This is the middle of a micro servo's body: it fills the 14.8 mm between a lower and an upper cover, passes a 23.2 × 12.4 mm cut-out, shows the brand's orange under daily handling and takes about 1 W from the motor. Measured from the body's centre and the lower seam, it must clear a motor can at y = −6.2 (10 mm across, 8 over the flats that face the ends), a sensor pocket 9.5 mm wide round y = 5.5, four 1.4 mm screws at x = ±4.6, y = ±10, the lower cover's two lips, 10.84 mm over their outsides, 7.8 long and 0.7 high, and the flange of the lead's grommet, 6 mm wide and 1 mm high above the seam, from y = 9.15 to 10.35. The end wall behind that flange presses on the grommet's neck, which is 4.2 mm wide. A gear plate of 10.64 × 21.54 × 1.6 mm with 2 mm corners rests in it with its underside at 13.2, and the upper cover must always clamp that plate; 50,000 are needed a year.

Heat and colour both point to anodised aluminium. Nearly everything inside runs straight through, so an extruded 6063 profile, sawn to length, gives most of the form, and only the seats are milled from the two ends.

The outside is 12 × 22.8 mm. Round the motor a 10.2 mm seat leaves 0.1 mm of air to the can and 0.86 mm of wall at the grooves. Two inner ribs follow the can's round sides, to bring more metal near it.

The screw channels are 1.6 mm wide and open to the inside, so one core in the die forms them all; closed holes would need four thin ones.

At the top a seat of 10.8 × 21.7 mm is 1.5 mm deep. The 1.6 mm plate stands 0.1 mm proud, so the upper cover bears on the plate and not on the case. At the bottom a step of 11 × 12 × 0.8 mm takes the lips. The long sides have 27 fine grooves each.

CAD program (FreeCAD, mm):

```python
"""Middle case. z = 0 is the underside of the whole servo, 3.9 mm below the lower seam."""

import math

import FreeCAD as App
import Part
from FreeCAD import Vector

WIDTH, LENGTH, CORNER_R = 12, 22.8, 0.5
LOW_SEAM = 3.9
HIGH_SEAM = 18.7
LEAD_IN = 0.3
ROOM = 0.1
OUTPUT_Y = 5.5
MOTOR_Y = -6.2
GROOVES, GROOVE_PITCH, GROOVE_R, GROOVE_DEPTH = 27, 0.8, 1.2, 0.04
SEAM_GAP = 0.1  # the deck stands this far above the case, so the screws always clamp it
CASE_TOP = HIGH_SEAM - SEAM_GAP
BAY_W, BAY_L, MOTOR_SEAT_D, CRADLE_X, CRADLE_Y, CRADLE_R = 9.8, 20.8, 10.2, 3.3, -1.3, 0.4
CHANNEL_D, CHANNEL_MOUTH, CHANNEL_R = 1.6, 1, 0.15
DECK_SEAT_W = 10.8
DECK_SEAT_L = 21.7
MILLED_R = 2.1
STEP_W = 11
STEP_L = 12
STEP_H = 0.8
SCREW_X = 4.6
SCREW_Y = 10
WELL_L = 20.7
DECK_Z = 17.1


def leg(hypotenuse, other):
    return math.sqrt(hypotenuse**2 - other**2)


def toward(centre, point, distance):
    """The point at this distance from the centre, on the way to the other point."""
    return centre + (point - centre).normalize() * distance


def arc(centre, start, end):
    """The shorter arc about the centre."""
    middle = toward(centre, (start + end) * 0.5, (start - centre).Length)
    return Part.Arc(start, middle, end)


def prism(outline, start_z, end_z):
    """The points and arcs of the outline, joined by straight lines and extruded from start_z to end_z."""
    ends = [(p, p) if isinstance(p, Vector) else (p.StartPoint, p.EndPoint) for p in outline]
    edges = []
    for i, piece in enumerate(outline):
        if not isinstance(piece, Vector):
            edges.append(piece.toShape())
        here, there = ends[i][1], ends[(i + 1) % len(ends)][0]
        if (there - here).Length > 1e-6:
            edges.append(Part.makeLine(here, there))
    face = Part.Face(Part.Wire(edges))
    face.translate(Vector(0, 0, start_z))
    return face.extrude(Vector(0, 0, end_z - start_z))


def rounded_box(width, length, radius, start_z, end_z):
    box = Part.makeBox(width, length, end_z - start_z, Vector(-width / 2, -length / 2, start_z))
    upright = [e for e in box.Edges if abs(e.Vertexes[0].Z - e.Vertexes[1].Z) > 0.01]
    return box.makeFillet(radius, upright)


def both_sides(shape):
    return [shape, shape.mirror(Vector(0, 0, 0), Vector(1, 0, 0))]


def lead_in():
    """What a chamfer takes from the mouth of the deck's seat."""
    bottom_z = CASE_TOP - LEAD_IN
    mouth = rounded_box(DECK_SEAT_W + 2 * LEAD_IN, DECK_SEAT_L + 2 * LEAD_IN, MILLED_R + LEAD_IN,
                        bottom_z, CASE_TOP + 1)
    return mouth.makeChamfer(LEAD_IN, [e for e in mouth.Edges if e.CenterOfMass.z < bottom_z + 0.01])


def motor_seat():
    """Round about the motor; at the rear it ends just clear of the case's wall."""
    radius = MOTOR_SEAT_D / 2
    motor = Vector(0, MOTOR_Y, 0)
    y = MILLED_R - WELL_L / 2
    x = leg(radius - MILLED_R, y - MOTOR_Y)
    right, left = Vector(x, y, 0), Vector(-x, y, 0)
    right_end, left_end = toward(motor, right, radius), toward(motor, left, radius)
    return prism([
        arc(right, Vector(x, -WELL_L / 2, 0), right_end),
        Part.Arc(right_end, motor + Vector(0, radius, 0), left_end),
        arc(left, left_end, Vector(-x, -WELL_L / 2, 0)),
    ], LOW_SEAM, DECK_Z)


def rear_slot():
    """The rear screws pass so near the motor that their holes are open toward it."""
    radius = CHANNEL_D / 2
    centre = Vector(0.75 * SCREW_X, 0.25 * MOTOR_Y - 0.75 * SCREW_Y, 0)
    screw = Vector(SCREW_X, -SCREW_Y, 0)
    inner = centre * 2 - screw
    along = (screw - centre).normalize() * radius
    side = Vector(-along.y, along.x, 0)
    return prism([
        Part.Arc(screw - side, screw + along, screw + side),
        Part.Arc(inner + side, inner - along, inner - side),
    ], LOW_SEAM, CASE_TOP)


def half_room():
    """The room at x > 0: a rib that cradles the motor, and an open channel for the front screw."""
    bay_r, channel_r = BAY_W / 2, CHANNEL_D / 2
    end_y = BAY_L / 2
    mouth_y = end_y - CHANNEL_MOUTH
    motor = Vector(0, MOTOR_Y, 0)
    output = Vector(0, OUTPUT_Y - ROOM, 0)
    screw = Vector(SCREW_X, SCREW_Y, 0)

    # Centres of the roundings where a straight wall meets a round one
    rib_x = CRADLE_X + CRADLE_R
    rib = Vector(rib_x, MOTOR_Y + leg(bay_r + CRADLE_R, rib_x), 0)
    lip_y = mouth_y - CHANNEL_R
    inner_lip = Vector(leg(bay_r + CHANNEL_R, lip_y - output.y), lip_y, 0)
    outer_lip = Vector(SCREW_X - leg(channel_r + CHANNEL_R, SCREW_Y - lip_y), lip_y, 0)
    wall_y = end_y + CHANNEL_R
    wall_lip = Vector(SCREW_X - leg(channel_r + CHANNEL_R, wall_y - SCREW_Y), wall_y, 0)

    rib_end = toward(motor, rib, bay_r)
    bay_end = toward(output, inner_lip, bay_r)
    channel_start = toward(screw, outer_lip, channel_r)
    channel_end = toward(screw, wall_lip, channel_r)
    return prism([
        Vector(0, -end_y, 0),
        Vector(SCREW_X, -end_y, 0),
        Vector(SCREW_X, -mouth_y, 0),
        arc(motor, Vector(leg(bay_r, mouth_y + MOTOR_Y), -mouth_y, 0), rib_end),
        arc(rib, rib_end, Vector(CRADLE_X, rib.y, 0)),
        arc(Vector(rib_x, CRADLE_Y - CRADLE_R, 0),
            Vector(CRADLE_X, CRADLE_Y - CRADLE_R, 0), Vector(rib_x, CRADLE_Y, 0)),
        arc(Vector(bay_r - CRADLE_R, CRADLE_Y + CRADLE_R, 0),
            Vector(bay_r - CRADLE_R, CRADLE_Y, 0), Vector(bay_r, CRADLE_Y + CRADLE_R, 0)),
        arc(output, Vector(bay_r, output.y, 0), bay_end),
        arc(inner_lip, bay_end, Vector(inner_lip.x, mouth_y, 0)),
        arc(outer_lip, Vector(outer_lip.x, mouth_y, 0), channel_start),
        Part.Arc(channel_start, screw + Vector(channel_r, 0, 0), channel_end),
        arc(wall_lip, channel_end, Vector(wall_lip.x, end_y, 0)),
        Vector(0, end_y, 0),
    ], LOW_SEAM, CASE_TOP)


# The extruded section, with ribbed long sides
case = rounded_box(WIDTH, LENGTH, CORNER_R, LOW_SEAM, CASE_TOP)
grooves = []
for i in range(GROOVES):
    place = Vector(WIDTH / 2 + GROOVE_R - GROOVE_DEPTH, (i - (GROOVES - 1) / 2) * GROOVE_PITCH, LOW_SEAM)
    grooves += both_sides(Part.makeCylinder(GROOVE_R, CASE_TOP - LOW_SEAM, place))
case = case.cut(grooves)
right_room, left_room = both_sides(half_room())
case = case.cut(right_room.fuse(left_room).removeSplitter())
for slot in both_sides(rear_slot()):
    case = case.cut(slot)

# Seat of the deck with its lead-in, seat of the motor, and the step for the bottom cover's lips
case = case.cut(rounded_box(DECK_SEAT_W, DECK_SEAT_L, MILLED_R, DECK_Z, CASE_TOP))
case = case.cut(lead_in())
case = case.cut(motor_seat())
case = case.cut(rounded_box(STEP_W, STEP_L, MILLED_R, LOW_SEAM, LOW_SEAM + STEP_H))

result = case.removeSplitter()
Part.show(result)
```
